Please design the equipment floor in the aircraft's nose. Its top face is at z -4. Coordinates are x from the centreline, y from the nose.

It rests on upright frames at y 60 and 181 and meets a third, whose front face is at y 263. A camera drive of 48 diameter passes through at (0, 121), on four rubber mounts with M3 studs in a 56 square. The autopilot's four mounts form a 30.5 square about (32, 177). The power board's M3 posts stand at (-56, 165.5), (4, 165.5) and (-20, 218.5). Units of up to 54 x 36 are taped on at (±66, 131), (80, 186) and (76, 232).

The shell leaves ±80 at y 56, ±103 at 108, ±125 at 181 and ±170 at 263. At launch, 8 g acts on a 1 kg camera hanging 72 below the floor. Damp air. 150 a year.

A flat floor with many holes suits laser-cut birch plywood, 3 mm thick and varnished except where it is glued. It weighs little, and adhesive holds it firmly to the frames.

The launch puts 1 x 78.5 N at 72 mm, or 5.7 N m, on the camera mounts: about 50 N up or down on each of the four. The outline widens from 124 mm at the front to 216 mm at the rear and stays clear of the shell.

The camera drive gets a 54 mm hole, 3 mm free all round, so that it can move on its rubber. All eleven stud holes are 3.4 mm. Between them, windows with rounded corners take out weight, while strips of wood remain around the studs. The slots under the taped units are smaller than the units, which keeps a rim for the tape.

The part in build123d (millimetres):

```python
"""Deck. x and y are the brief's; z 0 is the middle of the sheet, which lies at the brief's z -5.5."""

from build123d import *

PLY = 3
NOSE_FRAME_Y = 60
MID_FRAME_Y = 181
LATCH_FRAME_Y = 264.5
PAN_Y = 121
TILT_Z = -76
YOKE_TOP = 53
DRIVE_TOP = 29
DRIVE_R = 24
DAMPER_H = 10
DAMPER_SQUARE = 56
PAN_Z = TILT_Z + YOKE_TOP
PLATE_Z = PAN_Z + DRIVE_TOP
DECK_Z = PLATE_Z - DAMPER_H
BOARD_AT = (-30, 213.5)
BOARD_HOLES = [(-48, 26), (-48, -34), (5, -10)]
STANDOFF_L = 6
AUTOPILOT_AT, AUTOPILOT_SQUARE = (32, 177), 30.5
GIMBAL_BOARD_AT = (66, 131)
BACKUP_AT = (-66, 131)
DECK_WINDOWS = [((0, 76), 64, 18), ((-26, 164), 46, 20), ((76, 167), 36, 14), ((-80, 166), 30, 16), ((-44, 198), 104, 22), ((-26, 241), 140, 30), ((78, 232), 32, 20),
                ((38, 210), 48, 18)]  # centre, width, length
BOARD_Z = DECK_Z + STANDOFF_L
BOARD_PLACE = Location((*BOARD_AT, BOARD_Z), 90)
BOARD_SCREWS = [tuple((BOARD_PLACE * Pos(spot)).position)[:2] for spot in BOARD_HOLES]


def plate(sketch, thickness):
    """A flat piece, centred on its sketch."""
    with BuildPart() as piece:
        extrude(sketch.sketch, amount=thickness / 2, both=True, dir=(0, 0, 1))
    return piece.part


def square_of(centre, width, length):
    return [(centre[0] + i * width / 2, centre[1] + j * length / 2) for i in (1, -1) for j in (1, -1)]


def both(half):
    """The corners of an outline that is symmetric about x = 0."""
    return [*half, *((-x, y) for x, y in half[::-1])]


def damper_places():
    return square_of((0, PAN_Y), DAMPER_SQUARE, DAMPER_SQUARE) + square_of(AUTOPILOT_AT, AUTOPILOT_SQUARE, AUTOPILOT_SQUARE)


with BuildSketch() as outline:
    Polygon(*both([(62, NOSE_FRAME_Y - 4), (90, 108), (106, MID_FRAME_Y), (108, LATCH_FRAME_Y - PLY / 2)]), align=None)
    with Locations((0, PAN_Y)):
        Circle(DRIVE_R + 3, mode=Mode.SUBTRACT)
    with Locations(AUTOPILOT_AT):
        Circle(11, mode=Mode.SUBTRACT)
    for centre, width, length in DECK_WINDOWS:
        with Locations(centre):
            RectangleRounded(width, length, 6, mode=Mode.SUBTRACT)
    with Locations(GIMBAL_BOARD_AT, BACKUP_AT):
        SlotOverall(32, 18, rotation=90, mode=Mode.SUBTRACT)
    with Locations((52, 84), (-52, 84)):
        Circle(12, mode=Mode.SUBTRACT)
    with Locations(*damper_places(), *BOARD_SCREWS):
        Circle(1.7, mode=Mode.SUBTRACT)

result = plate(outline, PLY)
```
